The pin is the pivot of a rocker in the tilt linkage of a glass lifter's head.

- Two side plates, 15 mm thick with 30 mm reamed holes, carry it. Their outer faces are 170 mm apart.
- Between them turns a hub 129 mm long, with a bronze bush of 30 mm bore and 35 mm length in each end.
- Worst load: 103 kN across the pin, if the head is blocked near its upper end while the cylinder pushes at relief pressure.
- The pin must not turn in the plates. A 6 mm keeper plate with a 25.4 mm hole lies on one outer face, held to it by an M10 screw 48 mm from the pin's axis.
- On the other face lies a 44 mm washer with a 9 mm hole.
- It has to come out for service after years in the rain.
- 40 a year.

Each bush takes 51.5 kN, and its middle is 30.5 mm from the middle of the nearest side plate. That bends a 30 mm pin to 51 500 x 30.5 / 2640 = 595 MPa. S355 would yield, so the pin is turned from tempered 42CrMo4, which yields at about 750 MPa in this size. The margin is modest, but the case needs a blocked head and full relief pressure together.

The running diameter is 29.95 mm, so the bushes turn on it and it slides out of the plates. The length from the shoulder is 170.5 mm, 0.5 mm more than the plates span, so the end washer doesn't clamp them together.

A spigot of 25 mm, 6 mm long, takes the keeper, which is welded on and stops the pin from turning. The weld also keeps the pin from creeping out on the washer's side, and 42CrMo4 cracks beside a cold weld, so this end is preheated to about 250 °C and cooled slowly, before the zinc goes on. The other end has an M8 thread, in a hole 19 mm deep, for the washer's screw. Both ends are chamfered by 1 mm. Zinc, passivated black, keeps rust from locking the pin in.

CAD program (CadQuery, mm):

```python
"""Rocker pin."""

import math
import cadquery as cq

FLAG_T = 6
FLAG_SPIGOT = 25
PLAY = 0.05
OUTER = (100, 0, -280, 42, 8, 12)
SLIDING_WALL, SLIDING_BEND, GAP, BELLY_GAP = 6, 8, 8, 18
ROCKER_PIN = 30
NOSE_T = 15


def nested(section, belly_gap):
    """The boom section that slides in this one. Its chamfers have the same gap as its belly."""
    half, top, bottom, cham, t, _ = section
    side, low = t + GAP, t + belly_gap
    return half - side, top - side, bottom + low, cham - side + (math.sqrt(2) - 1) * low, SLIDING_WALL, SLIDING_BEND


MIDDLE = nested(OUTER, BELLY_GAP)
INNER = nested(MIDDLE, GAP)

NOSE_GRIP = 2 * (INNER[0] + NOSE_T) + 0.5
d = ROCKER_PIN
grip = NOSE_GRIP
thread = 8
flag_t = FLAG_T

r, spigot = (d - PLAY) / 2, FLAG_SPIGOT / 2
pin = (
    cq.Workplane("XY")
    .circle(r).extrude(grip)
    .faces(">Z").chamfer(1)
    .faces("<Z").workplane()
    .circle(spigot).extrude(flag_t)
    .faces("<Z").chamfer(1)
    .faces(">Z").workplane()
    .circle(thread / 2).cutBlind(-(2.25 * thread + 1))
)

result = pin
```
